Please design the small gear that raises and lowers a microscope's condenser holder by hand.

It sits on a cross shaft whose seat is 6.03 mm in diameter and 9 mm long. Take the middle of that seat as datum. The gear drives a vertical brass rack of module 0.8, pressure angle 20°, 8 mm wide and centred on the datum. The rack's pitch line lies 7.2 mm from the shaft's axis. The slot around the gear is 13 mm wide. The gear goes into the slot first, then the shaft is pushed through it.

Travel is 18 mm, a few times a day. The worst load is a user forcing a 31 mm knob against the end stop with 20 N at its rim, which is 0.31 N m. The air is clean and dry, with hardly any grease. Quantity: 200 a year.

The pitch line at 7.2 mm and module 0.8 give 2 x 7.2 / 0.8 = 18 teeth, just enough to avoid undercut at 20°. The full travel turns the gear by 18 / 7.2 rad, or 143°, so the same few teeth do all the work. I make it of stainless 303, which is harder than the brass rack and needs no coating in clean air.

The blank is turned and reamed in one chucking, then hobbed, so teeth and bore run true. A width of 9 mm covers the 8 mm rack with half a millimetre to spare at each side and fits the 13 mm slot.

Forced against the stop, the teeth carry 0.31 / 0.0072 = 43 N. With a form factor of 0.31 that is 43 / (8 x 0.8 x 0.31) = 22 MPa, which is low. A plain 6 mm bore is pressed on the shaft's seat. There is no hub or set screw, which the narrow slot would make hard to reach.

CAD program (CadQuery, mm):

```python
"""Condenser pinion. Its axis is z and one face lies on z = 0; the datum, the middle of the shaft's seat, is at z = 4.5."""

from math import acos, cos, degrees, pi, radians, sin, tan
import cadquery as cq

SIDES = (-1, 1)


def polar(radius, angle):
    return radius * cos(radians(angle)), radius * sin(radians(angle))


MODULE = 0.8
BACKLASH = 0.06
PINION_TEETH = 18
CONDENSER_BORES, CONDENSER_PINION_HALF = (6, 6.5), 4.5  # shaft's holes left and right of the slot, the first also the gear's bore; half the gear's width


def gear(teeth, width):
    """An involute wheel of 20 degrees, with a tooth on +x."""
    pitch_r = MODULE * teeth / 2
    base, root, tip = pitch_r * cos(radians(20)), pitch_r - 1.25 * MODULE, pitch_r + MODULE

    def flank(radius, middle, side):
        pressure = acos(base / max(radius, base))
        half = (pi * MODULE / 2 - BACKLASH) / (2 * pitch_r) + tan(radians(20)) - radians(20) - tan(pressure) + pressure
        return polar(radius, middle + side * degrees(half))

    low, high = SIDES
    profile = cq.Workplane("XY").moveTo(*flank(root, 0, low))
    for k in range(teeth):
        middle = k * 360 / teeth
        if k > 0:
            profile = profile.lineTo(*flank(root, middle, low))
        profile = (
            profile.lineTo(*flank(base, middle, low))
            .threePointArc(flank(pitch_r, middle, low), flank(tip, middle, low))
            .lineTo(*flank(tip, middle, high))
            .threePointArc(flank(pitch_r, middle, high), flank(base, middle, high))
            .lineTo(*flank(root, middle, high))
        )
    return profile.close().extrude(width)


width = 2 * CONDENSER_PINION_HALF
bore = CONDENSER_BORES[0]

# pressed on its shaft
result = gear(PINION_TEETH, width).cut(cq.Workplane("XY").circle(bore / 2).extrude(width))
```
